- Stiffens the joint between a forklift mast's cross tie and its left rail, where a lifting chain is anchored.
- Datum: the rail's rear face, the tie's top face and the mast's middle plane.
- The rail's rear face spans 326 to 383 mm from the middle and runs on upward. The tie reaches 135 behind it at the anchor.
- The chain anchor stands 101 behind the rail, 236 from the middle, with a nut 28 across corners. It pulls up with 13.6 kN at most.
- The lowered mast head stops 217 above the tie.
- Below that head hangs a plate, 259 to 294 from the middle. Its rear edge runs from 81 behind the rail at height 89 to 99 behind at height 252.
- It is exposed to grease and dust. 200 a year.

The anchor pulls behind the rail and also inboard of it, so the tie wants to bend two ways. An angle-shaped gusset braces both: one leg runs back from the rail, the other across towards the anchor.

I bend it from one 15 mm S235 plate, laser-cut, with an inner radius of 24. This saves a weld at the corner. It is welded to tie and rail.

It is 209 mm high, which leaves 8 under the lowered head. The chain's moment is 13.6 kN x 101 mm = 1.4 kN m. The leg at the rail takes that alone with 13 MPa.

The cross leg ends 30 mm from the anchor's axis, clear of its nut. Above 50 mm its edge slants away by 40. A straight edge would pass the hanging plate with less than 3 mm to spare at the top. The leg also has a 24 mm hole near its foot.

The part in build123d (millimetres):

```python
"""Left gusset. x runs forward, y to the left and z up.

The rail's rear face is x = 1224, the tie's top face z = 1654 and the mast's middle plane y = 0.
"""

import math
from build123d import *

FAR = (-3000, 3000)
RAIL_X = (1224, 1344)
TIE_T = 35
UPPER_TIE_Z = 1619
CROWN_Z = (1906, 1981)
EX, EY, EZ = Vector(1, 0, 0), Vector(0, 1, 0), Vector(0, 0, 1)
AXES = {"x": EX, "y": EY, "z": EZ}
CUT = Mode.SUBTRACT


def sin(a):
    return math.sin(math.radians(a))


def tan(a):
    return math.tan(math.radians(a))


def spot(axis, level, place):
    """The point at a level along an axis; place is (y, z), (x, z) or (x, y)."""
    u, v = place[:2]
    return Vector({"x": (level, u, v), "y": (u, level, v), "z": (u, v, level)}[axis])


def rounded_edges(points, radii, closed=True):
    """Lines through the points, with an arc at each corner that has a radius."""
    runs = []
    for k, (p, r) in enumerate(zip(points, radii)):
        if not r:
            runs.append([p])
            continue
        a, b = (points[k - 1] - p).normalized(), (points[(k + 1) % len(points)] - p).normalized()
        half = a.get_angle(b) / 2
        runs.append([p + a * (r / tan(half)), p + (a + b).normalized() * (r / sin(half) - r), p + b * (r / tan(half))])
    edges = []
    for run, following in zip(runs, runs[1:] + runs[:closed]):
        if len(run) == 3:
            edges.append(Edge.make_three_point_arc(*run))
        if (following[0] - run[-1]).length > 1e-6:
            edges.append(Edge.make_line(run[-1], following[0]))
    return edges


def sketch(axis, level, corners):
    """A face from corners (u, v) or (u, v, radius)."""
    return Face(Wire(rounded_edges([spot(axis, level, c) for c in corners], [c[2] if len(c) > 2 else 0 for c in corners])))


def prism(axis, span, corners, mode=Mode.ADD):
    extrude(sketch(axis, span[0], corners), span[1] - span[0], dir=AXES[axis], mode=mode)


def rounds(axis, span, d, places=((0, 0),), mode=Mode.ADD):
    low, high = sorted(span)
    add([Solid.make_cylinder(d / 2, high - low, Plane(spot(axis, low, p), z_dir=AXES[axis])) for p in places], mode=mode)


def holes(axis, span, d, places=((0, 0),)):
    rounds(axis, span, d, places, CUT)


def shifted(path, by):
    """An open path moved to its left; its radii follow."""
    points = [Vector(c[:2]) for c in path]
    ways = [(b - a).normalized() for a, b in zip(points, points[1:])]
    out = []
    for c, p, a, b in zip(path, points, ways[:1] + ways, ways + ways[-1:]):
        q = p + EZ.cross(a + b) * (by / (1 + a.dot(b)))
        out.append((q.X, q.Y, c[2] - math.copysign(1, a.cross(b).Z) * by if len(c) > 2 and c[2] else 0))
    return out


def bent(path, t):
    """The section of a sheet that lies to the left of a path; the path's radii are those of its own face."""
    return list(path) + shifted(path, t)[::-1]


with BuildPart() as p:
    low, high = UPPER_TIE_Z + TIE_T, CROWN_Z[0] - TIE_T - 8
    prism("z", (low, high), bent([(RAIL_X[0], 380), (1112, 380, 39), (1112, 262)], 15))
    prism("x", FAR, [(200, low), (266, low), (266, low + 50), (306, high), (200, high)], CUT)
    holes("x", FAR, 24, [(290, low + 34)])

result = p.part
```
